Please design the member that joins the two rails of a tank table inside a cabinet.

The rails are 32 mm square steel tube with 3 mm walls. They run parallel at one height, and their facing sides are 408 mm apart. Take the rear rail's facing side as datum. A strut of the same 32 mm square tube butts against the side of your member, centred 181 mm from the datum and level with the rails' centres. The strut steadies an upright that carries two heat exchangers. When the cabinet is rolled over a sill, it can push or pull with 300 N, square to your member.

The air is that of a room, with some condensate. The tank itself doesn't rest on this member. We need 40 a year.

The member has to hold its length between two rails and resist a sideways push near its middle. I use the rails' own 32 × 32 × 3 steel tube, so its faces lie flush with theirs and with the strut, and every weld joins equal sections.

It is a square saw cut 408 mm long, welded at both ends. The 300 N push gives 300 × 181 × 227 / 408 = 30 N m. With a section modulus of about 2900 mm³ that is 10 MPa, so stiffness and easy welding count for more than strength.

Welding shuts both ends. One 4 mm hole at mid-length, in the underside, lets the hot air out, and water can't stand in it. The tube is powder coated with the frame, against the condensate.

The model, in OpenSCAD:

```openscad
// Shelf tie.

$fn = 96;

TUBE = 32;
TUBE_R = 4;
TUBE_WALL = 3;
WELD_VENT = 4;
HALF = TUBE / 2;
TANK_L = 480;
TANK_FOOT_W = 40;
LENGTH = TANK_L - TANK_FOOT_W - TUBE;  // between the tubes under the tank's feet
eps = 0.01;

module rounded_square(size, r) {
    offset(r = r)
        square(size - 2 * r, center = true);
}

difference() {
    linear_extrude(height = LENGTH)
        difference() {
            rounded_square(TUBE, TUBE_R);
            rounded_square(TUBE - 2 * TUBE_WALL, TUBE_R - TUBE_WALL);
        }

    // vent for welding, through one wall
    translate([0, -HALF - eps, LENGTH / 2])
        rotate([-90, 0, 0])
            cylinder(d = WELD_VENT, h = TUBE_WALL + 2 + eps);
}
```
